Twenty of these a year close the two ends of a walking robot's body, and one in each robot carries the main switch. The plate stands upright between two horizontal sheets, 1.5 mm thick with inner faces 32 mm apart, which servos clamp at exactly that distance; each sheet has two slots, 1.8 x 8.3 mm, centred 10 mm either side of the switch's axis, and servo corners leave 50 mm of width. The switch sits midway between the sheets on an M12 bush with a keyway 1.8 mm wide and 0.85 mm deep on its horizontal side, and must not turn when a thumb throws its lever; the air is dry, and the other end needs only a vent.

The sheets already trap this plate, so it needs no screws or folds. It is laser-cut from 1.5 mm 5052 and anodised.

The body is 44 mm wide, which leaves 3 mm to the servo corner on each side. It is 31.7 mm high: 0.3 mm less than the gap, so the servos alone set the spacing and the plate can't prop the sheets apart. Two 8 mm tabs at top and bottom reach 35 mm overall, flush with the sheets' outer faces, with 0.3 mm of play in the slots.

The 12.2 mm hole has a key 1.5 mm wide that stands 0.8 mm into it. It enters the bush's keyway and takes the lever's twist, so the nut only has to clamp. The same piece serves at the other end, where the open hole is the vent.

The model, in build123d:

```python
"""End plate."""

from build123d import *

SERVO_HALF = 16
SHEET = 1.5
PLATE = SHEET  # one thickness for the whole frame
END_PLATE_HALF = 22
TAB_Y = 10
TAB_W = 8
SLOT_PLAY = 0.3
SWITCH_D = 12
KEYWAY = (1.8, 0.85)  # along the switch's bush

with BuildPart() as plate:
    with BuildSketch():
        RectangleRounded(2 * END_PLATE_HALF, 2 * SERVO_HALF - SLOT_PLAY, 1)  # the servos alone space the body plates
        with Locations((-TAB_Y, 0), (TAB_Y, 0)):
            RectangleRounded(TAB_W, 2 * (SERVO_HALF + PLATE), 0.6)
        Circle(SWITCH_D / 2 + 0.1, mode=Mode.SUBTRACT)  # M12 toggle switch at the rear, a vent at the front
        with Locations((SWITCH_D / 2, 0)):
            Rectangle(2 * KEYWAY[1] - SLOT_PLAY, KEYWAY[0] - SLOT_PLAY)  # key: the switch can't turn
    extrude(amount=PLATE)

result = plate.part
```
